A 70 kN press actuator stands on its frame on this disc. Pressing tries to lift the actuator off. Heights are from the frame's face.
- Frame: 125 mm bore; eight M12 screws on a 180 mm circle from 22.5°, coming up from below.
- Force sensor above: its hub, 72 to 112 mm in diameter, seats at 23 mm height and has eight M10 threads, 20 mm deep, on a 96 mm circle from 22.5°, and a 6 mm dowel at 180° on that circle. The hub's 72 mm bore centres it.
- The sensor's rim, from 138 to 210 mm, also lies at 23 mm and must never be touched. A soft ring of 164 mm bore, squeezed to 8 mm, seals under it and needs centring.
- A 63 mm ram passes through. Its wiper, 63 x 73 x 7 mm, is replaced from below with the actuator in place.
- Yearly need: 300.

The load enters at the 96 mm circle and leaves at the 180 mm one, so the disc bends. Across a diameter the moment is 35,000 × (2/π) × (90 − 48) = 936 N m. Counting only 15 mm of thickness and cutting through the screw holes, that gives about 330 MPa. Tempered 42CrMo4 carries it; the disc is turned from both sides, drilled and tapped.

The M12 holes are tapped through the full 15 mm, as the gap above leaves no room for nuts. Each screw takes 8.75 kN.

A 164 mm step, 6 mm high, centres the soft ring and stays 2 mm below the sensor's rim. Only the 112 mm hub reaches 23 mm. The M10 heads sink into the 6 mm frame spigot and end 1 mm inside it. The wiper's seat opens downward through a 74 mm way, with a shoulder above it.

The model, in CadQuery:

```python
"""Mounting disc."""

import math
import cadquery as cq


def circle_of(diameter, count, first=0):
    """Evenly spaced places on a bolt circle."""
    return [at_angle(diameter / 2, first + 360 * k / count) for k in range(count)]


def at_angle(radius, angle):
    return (radius * math.cos(math.radians(angle)), radius * math.sin(math.radians(angle)))


metric = {3: (0.5, 3.4, 6.5, 5.5, 2.5), 4: (0.7, 4.5, 8, 7, 3), 5: (0.8, 5.5, 10, 8.5, 4), 6: (1, 6.6, 11, 10, 5),
          8: (1.25, 9, 15, 13, 6), 10: (1.5, 11, 18, 16, 8), 12: (1.75, 13.5, 20, 18, 10)}
lead_in = 0.6
edge_break = 0.3
pilot_play = 0.12
pilot_h = 4
dowel_d = 6
dowel_hole = 9
flange_d = 210
disc_t = 15
gap_t = 8
frame_pilot_d, frame_pilot_h = 125, 6  # h7, for the press frame's bore
frame_circle = 180
frame_holes = circle_of(frame_circle, 8, 22.5)  # M12
disc_bore, disc_step_d, disc_step_h = 66, 164, 6
wiper_d, wiper_h, wiper_z, wiper_way_d = 73, 7, 13, 74  # the wiper is changed from below, with the module on its frame
hub_bore = 72
hub_d = 112
hub_circle = 96
hub_bolts = circle_of(hub_circle, 8, 22.5)  # M10
hub_bolt_seat = 5
hub_dowel = at_angle(hub_circle / 2, 180)
z_sensor = disc_t + gap_t


def broken(points):
    """An outline of (r, z); a third number chamfers that corner."""
    out = []
    for k, p in enumerate(points):
        if len(p) == 2:
            out.append(p)
            continue
        for q in (points[k - 1], points[(k + 1) % len(points)]):
            share = p[2] / math.dist(p[:2], q[:2])
            out.append((p[0] + (q[0] - p[0]) * share, p[1] + (q[1] - p[1]) * share))
    return out


def from_above(z):
    return cq.Workplane("XY", origin=(0, 0, z))


def from_below(z):
    return cq.Workplane(cq.Plane(origin=(0, 0, z), xDir=(1, 0, 0), normal=(0, 0, -1)))


disc_profile = [(wiper_way_d / 2, -frame_pilot_h, edge_break), (frame_pilot_d / 2, -frame_pilot_h, 1), (frame_pilot_d / 2, 0), (flange_d / 2, 0, lead_in),
                (flange_d / 2, disc_t, lead_in), (disc_step_d / 2, disc_t), (disc_step_d / 2, disc_t + disc_step_h, 1), (hub_d / 2, disc_t + disc_step_h),
                (hub_d / 2, z_sensor), ((hub_bore - pilot_play) / 2, z_sensor), ((hub_bore - pilot_play) / 2, z_sensor + pilot_h, lead_in),
                (disc_bore / 2, z_sensor + pilot_h), (disc_bore / 2, wiper_z + wiper_h), (wiper_d / 2, wiper_z + wiper_h), (wiper_d / 2, wiper_z),
                (wiper_way_d / 2, wiper_z - 2)]

result = (
    cq.Workplane("XZ")
    .polyline(broken(disc_profile))
    .close()
    .revolve(360, (0, 0, 0), (0, 1, 0))
    .copyWorkplane(from_below(0))
    .pushPoints(frame_holes)
    .hole(12, disc_t)
    .copyWorkplane(from_below(-frame_pilot_h))
    .pushPoints(hub_bolts)
    .cboreHole(metric[10][1], metric[10][2], frame_pilot_h + hub_bolt_seat)
    .copyWorkplane(from_above(z_sensor))
    .pushPoints([hub_dowel])
    .hole(dowel_d, dowel_hole)
)
```
